Inside a wheel hub, two 6204 ball bearings sit in one straight bore of 46.98 mm. Their inner rings are held 20 mm apart by a ring on the axle and clamped by a nut. I want the matching ring for the outer rings.

The outer rings' faces run from 40 to 47 mm diameter, and the seals inside that must not be touched. A lip at one end of the bore and a circlip at the other leave 48 mm for everything: two bearings of 14 mm each and your ring.

The wheel's side force of 400 N passes through it. It turns with the hub, shielded from spray. It goes in by hand between the two bearings. 400 pieces a year.

Length decides whether this ring works. At 20 mm it equals the inner one and fills the 48 mm between lip and circlip. A longer ring would not let the circlip into its groove; a shorter one would leave the outer rings loose.

The outside is 46.8 mm, 0.18 mm under the bore, so it slides in by hand where the bearings need pressing. The inside is 42 mm. That bears on the outer rings' faces and stays 1 mm clear of the seals all round.

The remaining wall of 2.4 mm has 335 mm² of face. With 400 N on it the pressure is about 1.2 MPa, so mild steel S235 is enough.

It is turned from tube, since solid bar would mostly become chips. Both faces are finished square to the axis, then the ring is tumbled and blackened.

The model, in CadQuery:

```python
"""Outer spacer."""

import cadquery as cq

BEARING_GAP = 20
SPACER_OUTER = (42, 46.8)

bore, d = SPACER_OUTER
result = cq.Workplane("XY").circle(d / 2).circle(bore / 2).extrude(BEARING_GAP)
```
